Two brass terminals of a 12 V, 12.5 A output need an insulating holder inside a plastic hood, 20,000 a year. The datum is the ribs it stands on, below the screw axes, which are 13 mm apart: each terminal is 8 mm wide and 12 mm high, reaches 4 mm in front of its screw and 12 mm behind, and has its wire axis 6.5 mm up and 5 mm above its underside. The hood's front wall is 6 mm in front of the screws, with wire windows 8 mm wide and 10.5 mm high and terminal mouths of 6 mm behind them; its roof is 24.8 mm up, side ribs stand 24.2 mm apart, 2 mm in front of the screws and 9 mm behind, and back ribs 12.1 mm behind. The M4 screws have 8 mm heads; expect 1.2 N m, a 100 N push down and a 50 N pull forwards.

The block guides wires in and passes the fitter's forces to the case. Flame-retardant PA6 is tough enough for thin walls under those knocks, and moulding makes it in one piece.

- The body is 24 mm wide, to sit between the side ribs. These are 11 mm apart front to back, so 1.2 N m becomes about 109 N on each of two opposite ribs.
- The pockets open to the back, with 0.1 mm of play round the brass. A 1.9 mm front wall holds the terminals against a pull.
- Funnels in that wall narrow from 8.4 × 10.4 mm, about the window's size, to 5.6 mm, inside the 6 mm mouth. They lead the strands into the terminal.
- The 1.5 mm floor lies flat on the ribs and passes the push straight down.
- Round wells, 8.6 mm inside, guide the screw heads and end 0.3 mm below the roof.
- A slit between the poles avoids a thick lump of plastic there.

CAD program (CadQuery, mm):

```python
"""Terminal block."""

from math import radians, tan
import cadquery as cq

PLAY, WIDE_PLAY = 0.1, 0.3  # clearance a side, on small and on large moulded sizes
FINE_DRAFT = 0.6
WALL = 2.2
HOOD_Z = 33
POLE_PITCH = 13
WIRE_Z = 12.5
TUNNEL_W, TUNNEL_H, TUNNEL_L, TUNNEL_FRONT, TUNNEL_UNDER = 8, 12, 16, 4, 5
BLOCK_WALL, BLOCK_FRONT, BLOCK_SLIT, WELL_D, WELL_WALL = 1.5, 5.9, 1.7, 8.6, 1
FUNNEL, FUNNEL_R, THROAT, THROAT_R = (8.4, 10.4), 0.5, 5.6, 2.4  # leads the wire from the window into the countersink
BLOCK_Z = WIRE_Z - TUNNEL_UNDER - BLOCK_WALL
BLOCK_W, BLOCK_BACK = POLE_PITCH + TUNNEL_W + 2 * BLOCK_WALL, TUNNEL_L - TUNNEL_FRONT
POLES = [(side * POLE_PITCH / 2, 0) for side in (-1, 1)]


def slope(degrees):
    return tan(radians(degrees))


def frustum(width, length, z0, z1, draft, y=0):
    """A drafted block, with the given sizes at z0."""
    return cq.Workplane("XY", origin=(0, y, z0)).rect(width, length).extrude(z1 - z0, taper=draft)


def cones(r0, r1, z0, height):
    """An upright cone on each pole."""
    cone = cq.Solid.makeCone(r0, r1, height)
    return cq.Workplane("XY", origin=(0, 0, z0)).pushPoints(POLES).eachpoint(lambda loc: cone.moved(loc), True)


def block_pockets(length=BLOCK_BACK):
    """The tunnels' pockets, open to the back."""
    depth = TUNNEL_FRONT + length
    spread = 2 * (PLAY + depth * slope(FINE_DRAFT))
    return (
        cq.Workplane("XZ", origin=(0, length, BLOCK_WALL + TUNNEL_H / 2 + PLAY))
        .pushPoints(POLES)
        .rect(TUNNEL_W + spread, TUNNEL_H + spread)
        .extrude(depth, taper=FINE_DRAFT)
    )


def block_funnels():
    throat = cq.Sketch().rect(THROAT, THROAT).vertices().fillet(THROAT_R)
    window = cq.Sketch().rect(*FUNNEL).vertices().fillet(FUNNEL_R)
    funnels = cq.Workplane("XY")
    for x, _ in POLES:
        funnels = funnels.add(
            cq.Workplane("XZ", origin=(x, -TUNNEL_FRONT, WIRE_Z - BLOCK_Z))
            .placeSketch(throat, window.moved(cq.Location(cq.Vector(0, 0, BLOCK_FRONT - TUNNEL_FRONT))))
            .loft(ruled=True)
        )
    return funnels


top, length, y = TUNNEL_H + 2 * BLOCK_WALL, BLOCK_FRONT + BLOCK_BACK, (BLOCK_BACK - BLOCK_FRONT) / 2
well = HOOD_Z - WALL - WIDE_PLAY - BLOCK_Z - top
lean = well * slope(FINE_DRAFT)

result = (
    frustum(BLOCK_W, length, 0, top, FINE_DRAFT, y)
    .cut(frustum(BLOCK_SLIT, 2 * length, BLOCK_WALL, top, -FINE_DRAFT))
    .union(cones(WELL_D / 2 + WELL_WALL, WELL_D / 2 + WELL_WALL - lean, top, well))
    .cut(cones(WELL_D / 2, WELL_D / 2 + lean + BLOCK_WALL * slope(FINE_DRAFT), top - BLOCK_WALL, well + BLOCK_WALL))
    .cut(block_pockets())
    .cut(block_funnels())
)
```
